Outer skin for the right side of a litter container. It hides a welded aluminium wall and carries the city's print. Datum: rear axle's middle on the road; x forward, z up.

The wall stands 425 mm from the vehicle's middle and spans x = -674 to 562, up to z = 1622. The cover should also hide the beams below it, down to z = 596, and stay within 500 mm of the middle.

- Nine M5 stays, cut to suit your depth, at (-250, 1550), (150, 1520), (455, 1200), (480, 760), (-570, 1440), (-560, 1120), (-540, 790), (-210, 790), (120, 790).
- Two 32 mm leg tubes come straight out at x = -465 and 440, z = 609, then bend down just outside the cover and run 532 mm from the middle.
- A sight hatch plate, 176 x 142 mm, closes an opening at (175, 1046).

Sun, frost and pressure washing; ABS neighbours. 100 a year.

A panel of 1.24 x 1.03 m would drum and wave if it were flat, so the shape has to stiffen it. I form it from 3 mm ABS sheet, which needs only a cheap one-sided tool, then trim, drill and paint it white.

It is a shallow pan whose face stands 490 mm from the middle, with 8° of draft and 22 mm edges. A leaf-shaped relief, 7 mm deep, breaks up the big face, and below z = 706 the foot tucks in by 16°.

The nine holes are 9 mm for M5 screws under wide washers, so the skin can move 2 mm each way as it warms. Two slots, 44 mm wide and open at the foot, let the cover go on past the legs.

The hatch opening is 152 x 118 mm, so the plate overlaps it by 12 mm all round. A scoop opening, two 22 mm plug holes and two engraved seam lines complete it.

CAD program (CadQuery, mm):

```python
"""Right cover. Here x is forward, y up from the road and z out to the right from the vehicle's middle."""

import math
import cadquery as cq

WALL = 3
GROOVE_W = 2.5
GROOVE_DEPTH = 0.8
FREE_HOLE = 9
SHOULDER_R = 22
BLEND = 12
DRAFT = 8
SONAR_D = 22
HOPPER_Y, BIN_Y, RELIEF = 490, 425, 7
HOPPER = [(-580, 596, 40), (562, 596, 60), (556, 950, 1500), (490, 1622, 290), (-250, 1612, 1500), (-674, 1566, 35), (-632, 712, 60)]
LEAF = [(-592, 728, 30), (400, 740, 255), (400, 1215, 320), (-250, 1475, 1500), (-630, 1530, 30)]
COVER_FOLD_Z, COVER_TUCK = 706, 16
HATCH_AT = (175, 1046)
HATCH_W = 176
HATCH_H = 142
SCOOP_R = 8
SCOOP = [(235, 800), (325, 805), (335, 868)]
COVER_PLUGS = [(358, 1403), (176, 892)]
COVER_SCREWS = [(-250, 1550), (150, 1520), (455, 1200), (480, 760)]
RELIEF_SCREWS = [(-570, 1440), (-560, 1120), (-540, 790), (-210, 790), (120, 790)]  # on the floor of the relief
COVER_LINES = [[(-38, 916), (360, 916)], [(-25, 635), (384, 635)]]
HATCH_OPENING = (HATCH_W - 24, HATCH_H - 24)
LEG_X = (-465, 440)
LEG_Z = 609


def cos(angle):
    return math.cos(math.radians(angle))


def tan(angle):
    return math.tan(math.radians(angle))


def outline(corners, inset=0, z=0):
    """The wire round convex corners (x, y, radius), which run anticlockwise, moved inward by inset."""
    points, ends, edges = [cq.Vector(x, y, z) for x, y, _ in corners], [], []
    for k, (point, corner) in enumerate(zip(points, corners)):
        come = (point - points[k - 1]).normalized()
        go = (points[(k + 1) % len(points)] - point).normalized()
        half = math.atan2(come.cross(go).z, come.dot(go)) / 2
        left = cq.Vector(0, 0, 1).cross(come + go).normalized()
        point = point + left * (inset / math.cos(half))
        radius = corner[2] - inset
        reach = radius * math.tan(half)
        ends.append((point - come * reach, point + left * (radius / math.cos(half) - radius), point + go * reach))
    for k, (start, middle, end) in enumerate(ends):
        edges.append(cq.Edge.makeThreePointArc(start, middle, end))
        edges.append(cq.Edge.makeLine(end, ends[(k + 1) % len(ends)][0]))
    return cq.Wire.assembleEdges(edges)


def tapered(corners, z0, z1, inset0, inset1):
    return cq.Workplane(obj=cq.Solid.makeLoft([outline(corners, inset0, z0), outline(corners, inset1, z1)], True))


def pad(corners, rim, top, wall):
    """A drafted pad, less its wall."""
    slope = wall / cos(DRAFT)
    return tapered(corners, rim - 40, top - wall, slope - 40 * tan(DRAFT), slope + (top - wall - rim) * tan(DRAFT))


def cover_form(wall):
    """The hopper's right cover as a solid: a pad with a leaf-shaped relief, tucked in along its foot."""
    top, fold = HOPPER_Y - wall, COVER_FOLD_Z + wall * tan(COVER_TUCK / 2)
    tuck = (
        cq.Workplane("YZ", origin=(-900, 0, 0))
        .polyline([(fold - 200, top - 200 * tan(COVER_TUCK)), (fold, top), (1700, top), (1700, top + 10), (fold - 200, top + 10)])
        .close()
        .extrude(1800)
        .edges(cq.selectors.NearestToPointSelector((0, fold, top)))
        .fillet(60 - wall)
    )
    form = (
        pad(HOPPER, BIN_Y, HOPPER_Y + 5, wall)
        .cut(tuck)
        .faces()
        .filter(lambda face: abs(face.normalAt().z) < 0.5)
        .edges()
        .filter(lambda edge: min(edge.startPoint().z, edge.endPoint().z) > BIN_Y)
        .fillet(SHOULDER_R - wall)
    )
    form = form.cut(tapered(LEAF, top - RELIEF, top + 1, 2 * RELIEF - wall / 4, -2 - wall / 4))
    rim = form.faces(">Z").val().innerWires()[0]
    form = form.newObject(rim.Edges()).fillet(BLEND - wall)
    return (
        form.faces("|Z")
        .filter(lambda face: abs(face.Center().z - (top - RELIEF)) < 0.01)
        .edges()
        .fillet(BLEND + wall)
    )


def holes(d, places):
    return cq.Workplane("XY", origin=(0, 0, 400)).pushPoints(places).circle(d / 2).extrude(100)


below = cq.Workplane("XY", origin=(0, 0, BIN_Y + 1)).rect(4000, 4000).extrude(-100)
cover = cover_form(0).cut(below).cut(cover_form(WALL))

# Openings for the hatch, the scoop and the legs
hatch = cq.Workplane("XY", origin=(*HATCH_AT, 450)).box(*HATCH_OPENING, 100).edges("|Z").fillet(10)
scoop = cq.Workplane("XY", origin=(0, 0, 400)).polyline(SCOOP).close().extrude(100).edges("|Z").fillet(SCOOP_R)
cover = cover.cut(hatch).cut(scoop)
leg_top = LEG_Z + 26
for x in LEG_X:
    leg = cq.Workplane("XY", origin=(x, (500 + leg_top) / 2, 450)).box(44, leg_top - 500, 100).edges("|Z").fillet(20)
    cover = cover.cut(leg)

cover = cover.cut(holes(SONAR_D, COVER_PLUGS)).cut(holes(FREE_HOLE, COVER_SCREWS + RELIEF_SCREWS))

# Seams that are only cut into the panel: one on the floor of the relief, one on the tucked foot
foot_z = HOPPER_Y - (COVER_FOLD_Z - COVER_LINES[1][0][1]) * tan(COVER_TUCK)
for ((x0, y), (x1, _)), z in zip(COVER_LINES, (HOPPER_Y - RELIEF, foot_z)):
    seam = (
        cq.Workplane("XY", origin=((x0 + x1) / 2, y, z - GROOVE_DEPTH))
        .slot2D(x1 - x0 + GROOVE_W, GROOVE_W)
        .extrude(GROOVE_DEPTH + 1)
    )
    cover = cover.cut(seam)

result = cover
```
